A driverless vehicle rolls on castors under swinging steel beams. Each beam is only 20 mm wide, so a castor needs a seat beneath it. Four per vehicle, 200 a year.

- Castor: top plate 100 x 100 mm, 6 mm thick, with 9 mm holes at ±38 mm both ways. It is replaced when worn, from below, with no access above.
- Beam: S235, welded on top along the pad's centre line, from one edge to 24 mm past the centre. Its lower corner there is rounded to as much as 8 mm, so it is sure to touch the pad only to 16 mm past the centre.
- Load: 4 kN upward, bumps included. The wheel trails 26 mm off the swivel's axis and can point any way.
- Indoor floor, dust and wet cleaning.

Since the beam is welded on, the pad is the same S235, a flat laser-cut square with tapped holes.

At 104 x 104 mm it shows 2 mm round the castor's plate. Corners are rounded to 10 mm.

The castor has to come off from below with nothing to hold above, so the four holes are threaded M8 in the pad itself. That asks for thickness: 10 mm gives a thread longer than the screw's diameter.

The same 10 mm carries the load out from the narrow beam. With the wheel trailing sideways, the castor's plate presses with up to 2,000 + 4,000 x 26/76 = 3,370 N along one screw row, 28 mm out from the beam's face. Over the 68 mm that the beam touches, 10 mm thick, that is 83 MPa, far below the yield of S235.

CAD program (build123d, mm):

```python
"""Castor pad."""

from functools import cache
from build123d import *

def corners(u, v, centre=(0, 0)):
    """Places at plus and minus u and v; two of them if one is 0."""
    return [(centre[0] + a, centre[1] + b) for a in sorted({-u, u}) for b in sorted({-v, v})]


MIDDLE = [(0, 0)]
CASTOR_PLATE = 100
CASTOR_SCREWS, PAD_T = corners(38, 38), 10


def spot(axis, u, v, w):
    return Vector({"X": (w, u, v), "Y": (u, w, v), "Z": (u, v, w)}[axis])


def station(axis, w):
    return {"X": Plane.YZ.offset(w), "Y": Plane.XZ.offset(-w), "Z": Plane.XY.offset(w)}[axis]


def boss(d, w0, w1, at=MIDDLE, axis="Z", mode=Mode.ADD):
    with BuildSketch(station(axis, w0)) as rounds:
        with Locations(*at):
            Circle(d / 2)
    extrude(rounds.sketch, w1 - w0, dir=spot(axis, 0, 0, 1), mode=mode)


def hole(d, w0, w1, at=MIDDLE, axis="Z"):
    boss(d, w0, w1, at, axis, Mode.SUBTRACT)


def block(width, depth, w0, w1, at=MIDDLE, axis="Z", r=0, mode=Mode.ADD):
    with BuildSketch(station(axis, w0)) as outline:
        with Locations(*at):
            RectangleRounded(width, depth, r) if r else Rectangle(width, depth)
    extrude(outline.sketch, w1 - w0, dir=spot(axis, 0, 0, 1), mode=mode)


@cache
def make_castor_pad():
    with BuildPart() as pad:
        block(CASTOR_PLATE + 4, CASTOR_PLATE + 4, 0, PAD_T, r=10)
        hole(8, 0, PAD_T, CASTOR_SCREWS)
    return pad.part


result = make_castor_pad()
```
